First gear of a micro servo's train, fixed to the motor shaft. Heights are from the pinion's lower end, on the shaft's axis.

- Shaft: Ø1.0, knurled, entering from below and ending at 1.7 mm.
- Drives a nylon wheel 5.1 mm away: 47 teeth, module 0.185, 20 degree pressure angle, profile shift -1.14, Ø8.68, between 0.15 and 0.95 mm, with 0.1 mm of lift. Ratio 47:9.
- Above that wheel there is free room to a radius of 3.5 mm, up to another gear's face at 2.55 mm.
- Pressed on before the motor enters the case from below, so the whole pinion must pass a Ø4.01 hole.
- Torque 0.88 mN m at stall, both ways; 26,000 rpm at 4.8 V and about 32,500 at 6 V, lightly greased.
- 200,000 a year.

Nine teeth of module 0.185 make a gear only 2.2 mm across, 1.4 at the roots. Round a 1 mm shaft that leaves 0.2 mm of plastic under the teeth, too little to hold a press fit by itself.

The free room above the wheel solves it. A hub Ø3.4 and 1.1 mm high sits over the teeth, with 1.2 mm of wall round the bore. The bore is 0.98 mm, and the hub grips 0.4 mm of the knurled shaft, just below its chamfered tip. The bore is blind at 1.7 mm, so the shaft's end sets the pinion's height.

The teeth are 1.2 mm wide and cover the wheel even when it lifts. A profile shift of 0.55 thickens their roots.

Acetal runs well against nylon and hardly swells in damp air. The part is injection moulded with the gate in the middle of the closed end, which keeps a weld line out of the hub.

The part in build123d (millimetres):

```python
"""Motor pinion."""

from collections import namedtuple
from math import acos, cos, degrees, hypot, pi, radians, sin, tan
from build123d import *

Teeth = namedtuple("Teeth", "count module shift outside root width")
MOTOR_PINION = Teeth(9, 0.185, 0.55, 2.2, 1.4, 1.2)
PRESSURE_ANGLE = 20
PINION_BORE = 0.98
PINION_GRIP = 1.7
PINION_CHAMFER = 0.1
PINION_HUB_D, PINION_HUB_H = 3.4, 1.1
ON = (Align.CENTER, Align.CENTER, Align.MIN)


def level(z):
    return Plane.XY.offset(z)


def gear_outline(teeth, z=0, gap_toward_pin=False):
    """Involute teeth whose roots are one arc from flank to flank; a tooth points to +x, or a gap to -x."""
    count, module, shift, outside, root, _ = teeth
    pressure, pitch = radians(PRESSURE_ANGLE), 2 * pi / count
    base, thickness = module * count / 2 * cos(pressure), module * (pi / 2 + 2 * shift * tan(pressure))
    involute = lambda angle: tan(angle) - angle
    slope = lambda r: acos(min(base / r, 1))
    half = lambda r: thickness / (module * count) + involute(pressure) - involute(slope(r))
    root_r = 0
    for _ in range(30):  # the arc grows until it touches both flanks
        root_r = base * (pitch / 2 - half(root / 2 + root_r))
    foot = hypot(base, max(base * tan(slope(root / 2 + root_r)) - root_r, 0))
    radii = [foot + (outside / 2 - foot) * (k / 4) ** 1.5 for k in range(5)]
    polar = lambda r, angle: (r * cos(angle), r * sin(angle))
    middle = pi + pitch / 2 if gap_toward_pin else 0
    rising = [polar(r, middle - half(r)) for r in radii]
    falling = [polar(r, middle + half(r)) for r in reversed(radii)]
    with BuildSketch(level(z)) as outline:
        with BuildLine(mode=Mode.PRIVATE) as tooth:
            Spline(rising)
            ThreePointArc(rising[-1], polar(outside / 2, middle), falling[0])
            Spline(falling)
            ThreePointArc(falling[-1], polar(root / 2, middle + pitch / 2), polar(foot, middle + pitch - half(foot)))
        make_face([edge.rotate(Axis.Z, degrees(k * pitch)) for k in range(count) for edge in tooth.edges()])
    return outline.sketch


def circles_at(edges, z, d):
    """The round edges of diameter d at height z."""
    return [e for e in edges.filter_by(GeomType.CIRCLE) if abs(e.center().Z - z) < 0.001 and abs(2 * e.radius - d) < 0.001]


# A hub over the teeth bears the press fit; the bore is blind, so that the shaft's end sets the height
with BuildPart() as pinion:
    extrude(gear_outline(MOTOR_PINION), MOTOR_PINION.width)
    with Locations((0, 0, MOTOR_PINION.width)):
        Cylinder(PINION_HUB_D / 2, PINION_HUB_H, align=ON)
    Cylinder(PINION_BORE / 2, PINION_GRIP, align=ON, mode=Mode.SUBTRACT)
    chamfer(circles_at(pinion.edges(), 0, PINION_BORE), PINION_CHAMFER)

result = pinion.part
```
